Under the elbow of a white robot arm, a 77 mm well gives access to the joint's screws, and it needs a lid that keeps dirt out and comes off with one hand tool. Round the well runs a recess 82.6 mm across, its floor 4.5 mm above the arm's underside, and in the middle stands a boss, 14 mm across at its top, with an M4 thread, level with that floor. Nothing may project below the underside; the lid bears no load beyond a hand's push, works in a dry shop, and 1,000 are wanted each year.

The recess floor and the boss lie in one plane, so a flat disc is enough, with one 4.5 mm hole for an M4 screw. It is laser cut from 5052-H32 sheet and painted white to match the arm.

At 82 mm it rests on the ledge by 2.5 mm all round. The gap to the recess wall is 0.3 mm, a little more than the 0.25 mm by which the disc can shift on its screw, so it doesn't jam or scrape the paint.

The thickness comes from the depth: 2 mm of sheet and a 2.2 mm button head add up to 4.2 mm, and the head ends 0.3 mm inside the underside. The boss backs the disc where the screw pulls, so it stays flat.

CAD program (build123d, mm):

```python
"""Elbow cap. z = 0 is its outer face, 2.5 mm above the arm's underside."""

import math
from build123d import *

PITCH = {3: 0.5, 4: 0.7, 5: 0.8, 6: 1, 8: 1.25, 10: 1.5, 12: 1.75, 16: 2, 32: 1.5}
CLEAR = {3: 3.4, 4: 4.5, 5: 5.5, 10: 11}
POINT = math.tan(math.radians(20))  # of a 140 degree drill, for each mm of radius
CUT = Mode.SUBTRACT


def drilled_depth(holes):
    """How deep the full diameter of a blind hole is drilled, its thread or reamed length included."""
    return holes.depth + {"tap": 3 * PITCH.get(holes.d, 0), "ream": 1, "drill": 0}[holes.kind]


def drill_size(holes):
    return {"tap": round(holes.d - PITCH.get(holes.d, 0), 2), "ream": holes.d - 0.2, "drill": holes.d}[holes.kind]


ELBOW_CAP_D = 82
ELBOW_CAP_T = 2


def broken(points):
    """A profile of (r, z) corners; a third number breaks that corner with a chamfer."""
    out = []
    for before, corner, after in zip([points[-1], *points], points, [*points[1:], points[0]]):
        if len(corner) == 2:
            out.append(corner)
            continue
        for other in (before, after):
            share = corner[2] / math.dist(corner[:2], other[:2])
            out.append(tuple(a + (b - a) * share for a, b in zip(corner[:2], other[:2])))
    return out


def spun(points):
    return Solid.revolve(Face(Wire.make_polygon([(r, 0, z) for r, z in broken(points)])), 360, Axis.Z)


def prism(sketch, z0, z1, taper=0, mode=Mode.ADD):
    """Extrudes a sketch from z0 to z1; with taper it narrows on the way."""
    faces = [Pos(0, 0, z0) * (face if face.normal_at().Z * (z1 - z0) > 0 else -face) for face in sketch.faces()]
    extrude(Sketch(faces), abs(z1 - z0), taper=taper, mode=mode)


def cut_holes(*patterns):
    for holes in patterns:
        r, depth = holes.d / 2, holes.depth
        mouth = [(r, 0)]
        if holes.sink:
            wide, deep = holes.sink
            mouth = [(wide / 2, 0), (wide / 2, deep), (r, deep)] if deep else [(wide / 2, 0), (r, wide / 2 - r)]
        floor = [(0, depth)]
        if not holes.through:
            core, bottom = drill_size(holes) / 2, drilled_depth(holes)
            floor = [(core, depth), (core, bottom)] * (holes.kind != "drill") + [(0, bottom + core * POINT)]
        with Locations(*(Plane(spot, z_dir=holes.way).location for spot in holes.spots)):
            add(spun([(0, 0), *mouth, (r, depth), *floor]), mode=CUT)


def discs(d, spots=((0, 0),)):
    with BuildSketch() as sketch:
        with Locations(*spots):
            Circle(d / 2)
    return sketch.sketch


def plate(sketch, thickness, *holes):
    with BuildPart() as sheet:
        prism(sketch, 0, thickness)
        cut_holes(*holes)
    return sheet.part


def elbow_cap_flat():
    return discs(ELBOW_CAP_D) - discs(CLEAR[4])


result = plate(elbow_cap_flat(), ELBOW_CAP_T)
```
